We need the neck that joins a robotic hand's palm to its wrist hub, so that the whole hand can be taken off the arm from outside. Measure from the arm's face (z 0) on the hand's axis, y toward the back of the hand.

Below, it stands on a 52 mm flange at z 8.5 and slides over a 34 mm hub that ends at z 20. The hub has five M2.5 threads at z 16.5, at 30, 150, 210, 270 and 330 degrees from x toward y. Above, the palm's chassis stands at z 27 on a foot 26 × 15.5 mm with M3 threads at x ±9.5, y ±4. A trim ring, 38 mm in bore, sits from z 22 to 27. Front and back palm covers each take an M2 screw at z 32.6, 19 mm from the axis. An M8 × 0.5 socket enters from the back at z 15.3, and its leads rise into the palm. For them the hub has a 25 mm bore and a slot 10 mm wide through its back, both open upward from z 11.

Fingertip loads tip the joint with 13 N m. Indoors, dry; 300 a year.

Nearly every interface is round and on one axis, so the neck is turned from 6061 bar from both ends; the flat, lugs and cross holes follow.

The outside is 42 mm, which leaves a 4 mm wall round the hub for countersunk heads to sit in. Tipped by 13 N m over its front edge, the neck loads the two rearmost screws with about 190 N each in shear, some 56 MPa in M2.5. None stands at the back, because a flat there, 20 mm from the axis, takes the socket.

A 3 mm deck from z 24 to 27 carries the chassis on four M3 screws put in from below, before the hub closes the bore. Its 9 mm hole passes the leads. At z 22 the outside steps down to seat the ring. That leaves the thinnest tube, 37.9 over 34 mm, where 13 N m gives only 7 MPa.

Above the deck the wall is cut back to two lugs 12 mm wide, front and back, which hold the covers' screws.

The part in CadQuery (millimetres):

```python
"""Neck."""

import math
import cadquery as cq

FLANGE_TOP = 8.5
HUB_D = 34
NECK_D, NECK_SCREW_Z, NECK_SCREWS = 42, 16.5, range(-210, 90, 60)
SOCKET_AT = (0, 20, 15.3)  # on a flat at the back of the neck
RING_Z = (22, 27)
RING_BORE = 38
NECK_DECK, NECK_TOP, NECK_BORE, NECK_HOLE, NECK_SINK, SOCKET_D = (24, 27), 36, 32, 9, (2.7, 1.75), 8
NECK_LUG = (12, 27.5)  # two lugs take the shells' screws: width, z of the foot
FOOT_SCREWS = [(x, y) for x in (-9.5, 9.5) for y in (-4, 4)]
WRIST_SCREW_Z = 32.6
SIDES = (-1, 1)


def polar(radius, degrees):
    return radius * math.cos(math.radians(degrees)), radius * math.sin(math.radians(degrees))


def make_neck():
    r, bore, seat = NECK_D / 2, HUB_D / 2, RING_BORE / 2 - 0.03
    part = (
        cq.Workplane("XZ")
        .polyline([
            (bore + 0.5, FLANGE_TOP), (r - 0.5, FLANGE_TOP), (r, FLANGE_TOP + 0.5), (r, RING_Z[0]),
            (seat, RING_Z[0]), (seat, NECK_TOP - 0.5), (seat - 0.5, NECK_TOP),
            (NECK_BORE / 2 + 0.5, NECK_TOP), (NECK_BORE / 2, NECK_TOP - 0.5), (NECK_BORE / 2, NECK_DECK[1]),
            (NECK_HOLE / 2, NECK_DECK[1]), (NECK_HOLE / 2, NECK_DECK[0]),
            (bore, NECK_DECK[0]), (bore, FLANGE_TOP + 0.5),
        ])
        .close()
        .revolve(360, (0, 0, 0), (0, 1, 0))
    )

    for angle in NECK_SCREWS:
        plane = cq.Plane(
            origin=(*polar(r, angle), NECK_SCREW_Z),
            xDir=(0, 0, 1),
            normal=(*polar(1, angle), 0),
        )
        part = (
            part.copyWorkplane(cq.Workplane(plane))
            .pushPoints([(0, 0)])
            .cskHole(NECK_SINK[0], NECK_SINK[0] + 2 * NECK_SINK[1], 90, depth=5)
        )

    wrist_screws = cq.Workplane("XZ", origin=(0, 0, WRIST_SCREW_Z)).circle(1).extrude(r, both=True)
    beside_lugs = (
        cq.Workplane("XY", origin=(0, 0, NECK_LUG[1]))
        .pushPoints([(s * (r + NECK_LUG[0] / 2) / 2, 0) for s in SIDES])
        .rect(r - NECK_LUG[0] / 2, 2 * r)
        .extrude(NECK_TOP - NECK_LUG[1])
    )
    foot_screws = (
        cq.Workplane("XY", origin=(0, 0, NECK_DECK[0]))
        .pushPoints(FOOT_SCREWS)
        .circle(3.4 / 2)
        .extrude(3)
    )
    flat = cq.Workplane("XY").box(
        2 * r, NECK_D - SOCKET_AT[1], RING_Z[0] - FLANGE_TOP, centered=(True, False, False)
    ).translate((0, SOCKET_AT[1], FLANGE_TOP))
    socket = cq.Workplane("XZ", origin=SOCKET_AT).circle(SOCKET_D / 2).extrude(5)

    return part.cut(wrist_screws).cut(beside_lugs).cut(foot_screws).cut(flat).cut(socket)


result = make_neck()
```
